- Supports a small shelf that is folded out from a sheet post on a field machine.
- Datum: the inside corner under the shelf. The post's face runs down from it; the shelf runs 55 mm out and is 85 mm wide along the post.
- Post and shelf are one 4 mm sheet, with a 5 mm inside bend radius in that corner.
- Someone may lean on the shelf: 500 N at its outer edge.
- A screwed-on plate begins 150 mm below the shelf and has to stay removable.
- Outdoors, with crop brushing past.
- 40 a year.

The shelf alone has less than a factor of two in hand. 500 N × 55 mm = 27.5 Nm, on a 4 mm sheet 85 mm wide, is about 120 MPa right in the bend. An upright rib under it, 4 mm thick and 85 mm deep at the post, brings the same moment down to about 6 MPa. That holds for a load over the rib, which stands 6 mm in from one end of the shelf, the end nearer the post's upright bend. Someone who leans on the other end still loads mostly the 4 mm sheet in the shelf's bend, and not over its whole width: from the corner the load spreads to about 55 mm of it, which makes about 190 MPa and leaves a factor of only about 1.25. That end needs a second rib like this one, 6 mm in from it, which makes 80 a year.

So it is a laser-cut piece of 4 mm S235, the post's own thickness, welded to both faces. The inner corner is cut off by 6 mm, which clears the 5 mm bend. On top it stops 6 mm short of the shelf's edge, so the weld can end on the sheet. The outer edge slopes in a little, to 39 mm at the foot, and its lower corner is rounded. The foot stays 65 mm above the removable plate.

CAD program (build123d, mm):

```python
"""Shelf gusset. Drawn about the corner under the shelf, which it clears."""

from math import acos, sin, tan
from build123d import *

POST_T = 4
SHELF_W = 55


def corners(points, radii, closed=True):
    """Lines through points, with an arc at each corner that has a radius."""
    stops = []
    for k, (p, r) in enumerate(zip(points, radii)):
        if not r:
            stops.append([p])
            continue
        a, b = (points[k - 1] - p).normalized(), (points[(k + 1) % len(points)] - p).normalized()
        half = acos(a.dot(b)) / 2
        stops.append([p + a * (r / tan(half)), p + (a + b).normalized() * (r / sin(half) - r), p + b * (r / tan(half))])
    edges = []
    for k, stop in enumerate(stops):
        if len(stop) == 3:
            edges.append(Edge.make_three_point_arc(*stop))
        if closed or k + 1 < len(stops):
            edges.append(Edge.make_line(stop[-1], stops[(k + 1) % len(stops)][0]))
    return Wire(edges)


def normal(points):
    return sum((a.cross(b) for a, b in zip(points, points[1:] + points[:1])), Vector()).normalized()


def outline(*points):
    """A face through (x, y) or (x, y, corner radius)."""
    if normal([Vector(*p[:2]) for p in points]).Z < 0:
        points = points[::-1]
    return Face(corners([Vector(*p[:2]) for p in points], [p[2] if len(p) > 2 else 0 for p in points]))


with BuildPart() as gusset:
    with BuildSketch():
        add(outline((6, 0), (SHELF_W - 6, 0), (SHELF_W - 16, -85, 5), (0, -85), (0, -6)))
    extrude(amount=POST_T)

result = gusset.part
```
